A small welding carriage drives both its axles from one gear motor, by two roller chains side by side. This part sits on the motor's shaft and drives both chains. Distances run from the gearhead's face.
- Shaft: 8 mm diameter, 20 mm long, with a 2 x 2 x 14 mm parallel key centred at 11.5 mm.
- Chains: ANSI 25, pitch 6.35 mm, rollers 3.3 mm, plates 5.8 mm high, 7.8 mm wide over the pins. Their mid-planes lie at 9.5 and 18 mm.
- Each axle has a 22-tooth sprocket and must turn at half the motor's speed.
- The motor's pilot, 20 mm across, stands 2 mm proud of the face, in the 20 mm bore of a mounting plate 4 mm thick.
- Torque: 3.5 N m rated, 7 N m peak, both ways.
- It must not creep along the shaft. With the key on top, a driver gets in only from below, about 30 degrees to one side of straight down.
- 400 a year.

Half speed against 22 teeth means 11 teeth, for both rows. I make the two rows in one piece, so that one key drives both and the rows can't shift against each other. It is turned from C45 bar; both rows of teeth are milled together and the keyway is broached.

The teeth are 2.8 mm thick, on planes 8.5 mm apart. The hub is 15.5 mm, just small enough for the chain plates to pass over it. At 7 N m the key carries 7 / 0.004 = 1750 N. On 12 mm of straight flank, 0.8 mm high, that is about 180 MPa, which C45 bears.

An M4 set screw stops it creeping. It fits in the 5.7 mm between the rows and stands 150 degrees round from the key, where the driver comes in. The chains will cover it, with only 0.7 mm between them, so it is tightened, with thread lock, before they go on. It must be 3 mm long: the hub's wall is 3.75 mm, and a 4 mm screw would stand out by 0.25 mm, where the chain plates clear the hub by only 0.16 mm. A 5 mm tail toward the motor lets the hub cover the whole key.

CAD program (CadQuery, mm):

```python
"""Motor sprocket. Two rows, one for each axle's chain.

z = 0 is the middle of the row farther from the motor, 18 mm from the gearhead's face; z runs toward the motor, and the key lies on +x.
"""

from math import cos, pi, radians, sin
import cadquery as cq

LEAD_IN = 0.5
KEY_WAY = {2: 1, 3: 1.4}
CHAIN_P = 6.35
CHAIN_ROLLER = 3.3
CHAIN_X = (45, 53.5)  # the chains' mid-planes, from the carriage's front; only the distance between them counts here
SMALL_Z = 11
TOOTH_T = 2.8
PINION_HUB, PINION_TAIL, PINION_SET = 15.5, 5, 150  # the last is the set screw's angle from the key, in degrees, where a driver reaches it from below
MOTOR_SHAFT = 8
MOTOR_KEY = 2


def polar(r, angle):
    return r * cos(radians(angle)), r * sin(radians(angle))


def pitch_radius(teeth):
    return CHAIN_P / 2 / sin(pi / teeth)


def sprocket_gaps(teeth, phase, z0, z1):
    seat = CHAIN_ROLLER / 2 + 0.08
    root, flank = polar(seat, 118), polar(5, 28)
    gap = (
        cq.Workplane("XY", origin=(0, 0, z0))
        .moveTo(*root)
        .threePointArc((-seat, 0), (root[0], -root[1]))
        .lineTo(root[0] + flank[0], -root[1] - flank[1])
        .lineTo(root[0] + flank[0], root[1] + flank[1])
        .close()
        .extrude(z1 - z0)
        .val()
    )
    return (
        cq.Workplane("XY")
        .polarArray(pitch_radius(teeth), phase, 360, teeth)
        .eachpoint(lambda loc: gap.moved(loc))
    )


CHAIN_GAP = CHAIN_X[1] - CHAIN_X[0]
PINION_SET_WAY = (*polar(1, PINION_SET), 0)

tip, t, bore, hub = round(pitch_radius(SMALL_Z) + 1.7, 1), TOOTH_T / 2, MOTOR_SHAFT / 2, PINION_HUB / 2
end = CHAIN_GAP + t + PINION_TAIL

keyway = cq.Workplane("XY", origin=(0, 0, -t)).box(
    bore + KEY_WAY[MOTOR_KEY], MOTOR_KEY, end + t, centered=(False, True, False)
)
set_screw = (
    cq.Workplane(cq.Plane(origin=(*polar(hub, PINION_SET), CHAIN_GAP / 2), xDir=(0, 0, 1), normal=PINION_SET_WAY))
    .circle(4 / 2)
    .extrude(-(hub - 2))
)

sprocket = (
    cq.Workplane("XZ")
    .polyline([
        (bore, -t), (tip, -t), (tip, t), (hub, t), (hub, CHAIN_GAP - t), (tip, CHAIN_GAP - t), (tip, CHAIN_GAP + t), (hub, CHAIN_GAP + t),
        (hub, end), (bore + LEAD_IN, end), (bore, end - LEAD_IN),
    ])
    .close()
    .revolve(360, (0, 0), (0, 1))
    .cut(sprocket_gaps(SMALL_Z, 180, -t, CHAIN_GAP + t))
    .cut(keyway)
    .cut(set_screw)
)

result = sprocket
```
